Floor of a 520 g robot vacuum, dropped 0.8 m in its carton; 100,000 yearly. Datum: body centre on the ground; y ahead, z up, mm. Underside z 10.

- Shell: lower edge at z 13, inner radius 108.2. Screws 2.6x25 from below at (±48,88), (±101,3), (±49,−84); its bosses end at z 33.5, its bin well at z 12.1.
- Rollers 27x7.5, pins 2x20 along x: (±81.3,−36.3,13.5).
- Drive at (0,88): spigot 24.8 down to z 18.2; wheels sweep 32 below. Ears (−20.6,68.2), (−21.7,94), (34,89.9), z 35.8. Transport cap grips 36.4 across, z 6–10.
- Fan ears (35.8,−61), (10,−96.5), (−41.6,−63), (−41.6,−90), z 37.2.
- Board (96.9,−21.3), (74.2,−65.9), z 36.4.
- Cell 18.4x65 along x: (3.5,39.3,21.3), sprung contacts 7 wide; hatch 78x22, screw x −38.9.
- Nozzle 60x10.2 at (0,3.9); throat screws (±22,−12.3), z 15.8; well screw (0,−12.3).
- Brush-seat plugs 30.6, stems 5: (±69,49.4).
- Six 1.3 leads.

Nearly everything in the robot is located by this piece, so it is one ABS injection moulding, with all its features drawn straight up or down and no slide.

The floor is 1.8 mm thick, but only 1.2 mm in the sunk field of 111x24.5 mm behind the nozzle; both are to be drop-tested. Closed hoods with 1.5 mm walls rise over the rollers and the cell and keep floor dirt out of the inside. Each roller's pin is pressed up between straight cheeks 1.9 mm apart, which grip its 2 mm without an undercut.

The rim screws' heads sit at z 15, in towers that reach the shell's bosses at z 33.5. A 25 mm screw enters the boss by 25 − 18.5 = 6.5 mm.

Posts under drive, fan and board have four ribs at the foot. They stand 24.0, 25.4 and 24.6 mm high and are cored to the same depths, down to the floor's top, so that only its 1.8 mm is left under the cores. Cores 21.5 mm deep in all of them would stop 2.5, 3.9 and 3.1 mm above the floor and leave solid stubs 5.7 mm across, which can draw sink marks into the underside. The walls round the cores are still 2.0 to 2.1 mm thick at the foot, more than the floor, so fainter marks remain possible. A 25.0 mm hole centres the drive's spigot with 0.1 mm of play a side. Pairs of prongs on the floor hold the leads.

The model, in CadQuery:

```python
"""Base."""

from math import cos, radians, sin, sqrt, tan
import cadquery as cq

RADIUS = 110
HEIGHT = 58  # on its wheels
UNDERSIDE = 10
WALL = 1.8  # base, shell and lid
THIN = 1.5  # inner housings
DRAFT = 1
CORE_DRAFT = 0.6  # ribs, bosses and bores
PLAY = 0.2  # between mouldings
PRESS = 0.06  # interference of pressed plastic
GATE_ROOM = 0.6  # left free over a gate's vestige
FLOOR = UNDERSIDE + WALL
SEAM = 13
FLAT_R, BASE_R, CHAMFER_H = 106.6, 108.6, 1.5
LIP_R, LIP_TOP = 107.9, 15.8
NOTCH_Y, NOTCH_W, NOTCH_R, BASE_NOTCH_R = 21.8, 7, 104.4, 103.3
DIMPLE_AT, DIMPLE_D, DIMPLE_DEEP = (101.8, 27.3), 4, 1.2
FIELD_Y, FIELD_SIZE, FIELD_DEEP = -29.8, (111, 24.5), 0.6
PILOT, CLEAR, BOSS_D = 2.1, 2.9, 5.2
SMALL_PILOT, SMALL_CLEAR, SMALL_BOSS_D = 1.7, 2.4, 4.6
PILOT_DRAFT, RIB_T = 0.55, 1.2  # posts are cored down to the floor's top
EAR_H = 5
EAR_SOCKET = 1.2
RIM_SCREWS = [(side * x, y) for x, y in ((48, 88), (101, 3), (49, -84)) for side in (1, -1)]
RECESS_D, RIM_SEAT = 7, 15
RIM_TOWER_D = 6.4
RIM_BOSS = 33.5
SEATS = [(side * 69, 49.4) for side in (1, -1)]
SEAT_D, POCKET_D, SEAT_TOP = 43.6, 32.6, 15.5
POCKET_TOP, BLANK_STEM_D, BLANK_STEM_TOP, BLANK_FLAT = 19, 5, 23, 0.5
IDLERS = [(side * 81.3, -36.3) for side in (1, -1)]
IDLER_D = 27
IDLER_Z = IDLER_D / 2
WELL_SIZE = 14, 33
WELL_TOP, WELL_R = 29, 12.5
PIN_D, PIN_L = 2, 20  # ISO 2338
PIN_NOTCH = 22.4, 3.4
PIN_BLOCK, PIN_BLOCK_TOP, PIN_MOUTH_TOP, PIN_PRESS = (24, 5), 16, 11.2, 0.1
BAY_AT = (3.5, 39.3)
HATCH_SIZE = (78, 22)
HATCH_SCREW_X, TAB_W, TAB_END_X = -38.9, 10.3, -48.1
TAB_SEAT_D = 11.6
TAB_TOP = 13.2
TAB_HOLLOW = 14.7
BAY_ENDS, BAY_W, BAY_TOP, BAY_R = (-33.1, 31.6), 19.4, 30.8, 8.5  # minus and plus end, from the cell's middle
POLE_X, POLE_MARK, POLE_DEEP = 22, (6, 1.2), 0.4  # plus and minus in the bay's roof
END_SIZE, END_TOP = (74, 7.6), 26.5  # pockets for the contacts
TONGUE_Y = 7.9
TONGUE_W = 4
HATCH_END = BAY_AT[0] + HATCH_SIZE[0] / 2
TAG_W = 3
SLOT_Y, SLOT_CHORD, SLOT_RISE = 2.5, 52.6, 2.8
NOZZLE_R = 3.7
CENTRE_SCREW, CENTRE_RECESS_D, CENTRE_SEAT = (0, -12.3), 5.5, 12.3
THROAT_SCREWS = [(side * 22, -12.3) for side in (1, -1)]
THROAT_Z = 15.8
CENTRE_BOSS = CENTRE_SEAT + 1.3
SWIVEL = (0, 88)
COLLAR_D, COLLAR_LOW, TOWER_D, TOWER_TOP = 36.4, 6, 33.4, 18
SPIGOT_D = 24.8
BOX_LOW = 24.5
BOX_SPLIT = 39.6
BOX_EARS = [(-20.6, -19.8), (-21.7, 6), (34, 1.9)]
FAN = (0, -64)
FAN_SPLIT = 41
FAN_EARS = [(35.8, 3), (10, -32.5), (-41.6, 1), (-41.6, -26)]
BIN_LOW = 13.9
BIN_GAP, LINER_T = 0.4, 1.4  # the shell lines the bin's room all round
SHELF_Y = 24.7
SHELL_GATE, GATE_RELIEF_D = (0, SHELF_Y - 4), 6  # under the well; the base's floor is relieved there
SOCKET_ANGLE = -27
SOCKET_Z = 41.6
BOARD_U = 96
BOARD_T = 1.6
SOCKET_AXIS = 3.6
BOARD_TOP = SOCKET_Z - SOCKET_AXIS
BOARD_LOW = BOARD_TOP - BOARD_T
BOARD_SCREWS = [(0, side * 25) for side in (1, -1)]
CLIPS = [(24, 59, 0), (86, 12, 90), (46, -73, 0)]  # x, y and the leads' heading
CLIP_D, CLIP_GAP, CLIP_TOP = 2.4, 1.2, 19  # the leads are pressed in, one above another
BOARD = cq.Location((0, 0, 0), (0, 0, 1), SOCKET_ANGLE) * cq.Location((BOARD_U, 0, 0))


def shifted(points, by):
    return [(x + by[0], y + by[1]) for x, y in points]


def on_board(x, y):
    return (BOARD * cq.Location((x, y, 0))).toTuple()[0][:2]


def polar(r, angle):
    return r * cos(radians(angle)), r * sin(radians(angle))


def level(z):
    return cq.Workplane("XY", origin=(0, 0, z))


def placed(shape, points):
    """Copies of a shape at each of the points."""
    return cq.Workplane("XY").pushPoints(points).eachpoint(lambda loc: shape.moved(loc))


def pegs(points, d, start, end, draft=CORE_DRAFT):
    """Round bosses or holes, d across at the start and narrowing toward the end."""
    height = abs(end - start)
    way = 1 if end > start else -1
    peg = cq.Solid.makeCone(
        d / 2, d / 2 - height * tan(radians(draft)), height, cq.Vector(0, 0, start), cq.Vector(0, 0, way)
    )
    return placed(peg, points)


def holes(points, d, start, end):
    return level(start).pushPoints(points).circle(d / 2).extrude(end - start)


def oblong(size, points, start, end, draft=0, grow=0.0, corner=0.0):
    """Upright blocks from one height to another, narrowing by their draft."""
    outline = cq.Sketch().push(points).rect(size[0] + 2 * grow, size[1] + 2 * grow)
    if corner:
        outline = outline.reset().vertices().fillet(corner)
    return level(start).placeSketch(outline).extrude(end - start, taper=draft)


def posts(body, points, top):
    """Screw posts on the base's floor, each with four ribs at its foot."""
    for size in ((RIB_T, 2 * BOSS_D - 1), (2 * BOSS_D - 1, RIB_T)):
        body = body.union(oblong(size, points, FLOOR, FLOOR + 4, CORE_DRAFT))
    body = body.union(pegs(points, BOSS_D + 2 * (top - FLOOR) * tan(radians(CORE_DRAFT)), FLOOR, top))
    return body.cut(pegs(points, PILOT, top, FLOOR, PILOT_DRAFT))  # leaves no solid stub on the floor


def turned(section, points=((0, 0),)):
    """Revolves a section of (radius, height) corners about upright axes."""
    solid = cq.Workplane("XZ").polyline(section).close().revolve(360, (0, 0), (0, 1))
    return placed(solid.val(), points)


def hood(size, start, end, radius, grow=0.0, corner=0.0):
    """A drafted box whose top is arched about the x direction."""
    box = oblong(size, [(0, 0)], start, end + grow, CORE_DRAFT, grow)
    box = box.edges("|X and >Z").fillet(radius + grow)
    if corner:
        box = box.edges("not(|X or <Z)").fillet(corner + grow)
    return box


def slot(r, start, end):
    """The suction slot: straight behind, bowed in front, with round ends."""
    return (
        level(start)
        .moveTo(-SLOT_CHORD / 2, SLOT_Y)
        .threePointArc((0, SLOT_Y + SLOT_RISE), (SLOT_CHORD / 2, SLOT_Y))
        .close()
        .offset2D(r, "arc")
        .extrude(end - start)
    )


def notch(r, start, end, grow=0.0):
    bar = level(start).center(0, NOTCH_Y).rect(2.2 * RADIUS, NOTCH_W + 2 * grow).extrude(end - start)
    return bar.cut(level(start).circle(r - grow).extrude(end - start))


def tab(start, end, draft=0, grow=0.0):
    """The hatch's screw tab, from the hatch's edge to a round end."""
    root = HATCH_END - HATCH_SIZE[0] + grow
    middle, y, half = TAB_END_X + TAB_W / 2, BAY_AT[1], TAB_W / 2 + grow
    return (
        level(start)
        .moveTo(root, y + half)
        .lineTo(middle, y + half)
        .threePointArc((middle - half, y), (middle, y - half))
        .lineTo(root, y - half)
        .close()
        .extrude(end - start, taper=draft)
    )


def tab_hollow(start, end, grow=0.0):
    """The deeper hollow for a fingernail, beyond the seat of the hatch's tab."""
    outline = (
        cq.Sketch()
        .push([(TAB_END_X + TAB_W / 2, BAY_AT[1])])
        .circle(TAB_W / 2 + grow - 0.1)
        .reset()
        .push([(HATCH_SCREW_X, BAY_AT[1])])
        .circle(TAB_SEAT_D / 2 - grow, mode="s")
        .reset()
        .vertices()
        .fillet(0.6 + grow)
    )
    return level(start).placeSketch(outline).extrude(end - start)


def stem(d, start, end):
    """A seat blank's stem, with the flat that keeps it from turning with its screw."""
    flat_y = d / 2 - BLANK_FLAT
    half = sqrt((d / 2) ** 2 - flat_y**2)
    return (
        level(start)
        .moveTo(half, flat_y)
        .threePointArc((0, -d / 2), (-half, flat_y))
        .close()
        .extrude(end - start, taper=CORE_DRAFT)
    )


def seat_section(grow=0.0):
    return [(0, UNDERSIDE), (SEAT_D / 2 + 1.4 * grow, UNDERSIDE), (POCKET_D / 2 + grow, SEAT_TOP + 0.4 * grow),
            (POCKET_D / 2 + grow - 0.1, POCKET_TOP + grow), (0, POCKET_TOP + grow)]


def bay_room(grow=0.0):
    """The cell's arch, with a lower pocket for the contact at each end.

    The plus contact lies 0.3 behind the arch's end: the cell's 6.6 mm button reaches it, its flat end doesn't.
    """
    minus, plus = BAY_ENDS
    arch = hood((plus - minus, BAY_W), UNDERSIDE, BAY_TOP, BAY_R, grow)
    arch = arch.translate((BAY_AT[0] + (minus + plus) / 2, BAY_AT[1], 0))
    return arch.union(oblong(END_SIZE, [BAY_AT], UNDERSIDE, END_TOP + grow, CORE_DRAFT, grow))


tongues = [(HATCH_END, BAY_AT[1] + side * TONGUE_Y) for side in (1, -1)]
base = turned(
    [(0, UNDERSIDE), (FLAT_R, UNDERSIDE), (BASE_R, UNDERSIDE + CHAMFER_H), (BASE_R, SEAM - PLAY), (LIP_R, SEAM - PLAY),
     (LIP_R - 0.1, LIP_TOP), (LIP_R - THIN + 0.1, LIP_TOP), (LIP_R - THIN, SEAM), (LIP_R - THIN - 1, FLOOR), (0, FLOOR)]
)
base = base.cut(notch(NOTCH_R, SEAM - PLAY, LIP_TOP + 1, WALL + 0.6))  # the shell's groove passes the lip
base = base.union(
    notch(BASE_NOTCH_R, FLOOR, SEAM - PLAY, 5.5)
    .intersect(level(FLOOR).circle(LIP_R - 0.5).extrude(SEAM - PLAY - FLOOR))
)

# Hoods, bay and towers on the inside
seat_hoods = (
    level(FLOOR - 0.5)
    .circle(LIP_R - 0.7)
    .extrude(HEIGHT - FLOOR + 0.5)
    .intersect(turned(seat_section(THIN), SEATS))
)
base = (
    base.union(seat_hoods)
    .union(pegs(SEATS, BLANK_STEM_D + 2 * THIN, POCKET_TOP, BLANK_STEM_TOP + THIN))
    .union(placed(hood(WELL_SIZE, UNDERSIDE, WELL_TOP, WELL_R, THIN, 1.2).val(), IDLERS))
    .union(oblong(PIN_BLOCK, IDLERS, FLOOR, PIN_BLOCK_TOP, DRAFT, corner=1))
    .union(oblong(HATCH_SIZE, [BAY_AT], FLOOR, TAB_TOP, grow=THIN, corner=1))
    .union(bay_room(THIN))
    .union(tab(FLOOR, TAB_TOP + THIN, grow=THIN))
    .union(tab_hollow(TAB_TOP, TAB_HOLLOW + THIN, THIN))
    .union(pegs([(HATCH_SCREW_X, BAY_AT[1])], SMALL_BOSS_D, TAB_TOP, TAB_TOP + 7))
    .union(pegs([SWIVEL], COLLAR_D, UNDERSIDE, COLLAR_LOW, DRAFT))
    .union(pegs([SWIVEL], TOWER_D + 2 * THIN, FLOOR, TOWER_TOP + WALL))
    .union(pegs(RIM_SCREWS, RECESS_D + 2 * THIN, FLOOR, RIM_SEAT + THIN))
    .union(pegs(RIM_SCREWS, RIM_TOWER_D, RIM_SEAT + THIN, RIM_BOSS))
    .union(pegs([CENTRE_SCREW], CENTRE_RECESS_D + 2 * THIN, FLOOR, CENTRE_BOSS))
    .union(pegs(THROAT_SCREWS, SMALL_BOSS_D, FLOOR, THROAT_Z))
)
base = posts(base, shifted(BOX_EARS, SWIVEL), BOX_SPLIT - EAR_H + EAR_SOCKET)
base = posts(base, shifted(FAN_EARS, FAN), FAN_SPLIT - EAR_H + EAR_SOCKET)
base = posts(base, [on_board(*spot) for spot in BOARD_SCREWS], BOARD_LOW)
for x, y, heading in CLIPS:
    prongs = [polar(side * (CLIP_GAP + CLIP_D) / 2, heading + 90) for side in (1, -1)]
    base = base.union(level(FLOOR).pushPoints(shifted(prongs, (x, y))).circle(CLIP_D / 2).extrude(CLIP_TOP - FLOOR))

# Openings from below
base = (
    base.cut(notch(BASE_NOTCH_R, UNDERSIDE, SEAM))
    .cut(holes([(side * DIMPLE_AT[0], DIMPLE_AT[1]) for side in (1, -1)], DIMPLE_D, UNDERSIDE, UNDERSIDE + DIMPLE_DEEP))
    .cut(oblong(FIELD_SIZE, [(0, FIELD_Y)], UNDERSIDE, UNDERSIDE + FIELD_DEEP))
    .cut(turned(seat_section(), SEATS))
    .cut(placed(stem(BLANK_STEM_D - PRESS, POCKET_TOP, BLANK_STEM_TOP).val(), SEATS))
    .cut(holes(SEATS, SMALL_CLEAR, BLANK_STEM_TOP, BLANK_STEM_TOP + THIN))
    .cut(placed(hood(WELL_SIZE, UNDERSIDE, WELL_TOP, WELL_R, corner=1.2).val(), IDLERS))
    .cut(oblong(PIN_NOTCH, IDLERS, UNDERSIDE, PIN_MOUTH_TOP, DRAFT))
)

# each pin is pressed up between straight cheeks, and can't slide along them
seat = (PIN_D - PIN_PRESS) / 2
half = [(seat, 0), (seat, -PIN_D / 2), (seat + 0.5, PIN_MOUTH_TOP - IDLER_Z)]
pin_seat = (
    cq.Workplane("YZ", origin=(0, 0, IDLER_Z))
    .polyline([(-u, v) for u, v in half] + half[::-1])
    .threePointArc((0, seat), (-seat, 0))
    .close()
    .extrude(PIN_L / 2 + PLAY, both=True)
)
base = base.cut(placed(pin_seat.val(), IDLERS))

poles = [(BAY_AT[0] + side * POLE_X, BAY_AT[1]) for side in (1, -1)]
tags = [(BAY_AT[0] + side * (END_SIZE[0] / 2 - 0.7), BAY_AT[1]) for side in (1, -1)]
base = (
    base.cut(oblong(HATCH_SIZE, [BAY_AT], UNDERSIDE, FLOOR + PLAY / 2))
    .cut(bay_room())
    .cut(oblong(POLE_MARK, poles, BAY_TOP - 1, BAY_TOP + POLE_DEEP))
    .cut(oblong(POLE_MARK[::-1], poles[:1], BAY_TOP - 1, BAY_TOP + POLE_DEEP))
    .cut(oblong((7.6, TONGUE_W + 1), tongues, FLOOR, TAB_TOP))
    .cut(oblong((1, TAG_W + PLAY), tags, END_TOP, END_TOP + THIN))
    .cut(tab(UNDERSIDE, TAB_TOP, DRAFT))
    .cut(tab_hollow(TAB_TOP, TAB_HOLLOW))
    .cut(oblong((2, TAB_W - PLAY), [(HATCH_END - HATCH_SIZE[0], BAY_AT[1])], UNDERSIDE, FLOOR + PLAY / 2))
    .cut(holes([(HATCH_SCREW_X, BAY_AT[1])], SMALL_PILOT, TAB_TOP, TAB_TOP + 5.8))
    .cut(slot(NOZZLE_R + 0.1, UNDERSIDE, FLOOR))
    .cut(pegs([SWIVEL], TOWER_D, COLLAR_LOW, TOWER_TOP))
    .cut(holes([SWIVEL], SPIGOT_D + PLAY, TOWER_TOP, BOX_LOW))  # passes the carrier, and centres the gearbox
    .cut(pegs(RIM_SCREWS, RECESS_D, UNDERSIDE, RIM_SEAT, 4))
    .cut(pegs(RIM_SCREWS, CLEAR + 0.4, RIM_BOSS, RIM_SEAT))
    .cut(holes([CENTRE_SCREW], CENTRE_RECESS_D, UNDERSIDE, CENTRE_SEAT))
    .cut(holes([CENTRE_SCREW], SMALL_CLEAR, CENTRE_SEAT, THROAT_Z))
    .cut(holes(THROAT_SCREWS, SMALL_PILOT, THROAT_Z, UNDERSIDE + 0.9))
    .cut(holes([SHELL_GATE], GATE_RELIEF_D, FLOOR, BIN_LOW - BIN_GAP - LINER_T - GATE_ROOM))
)

result = base
```
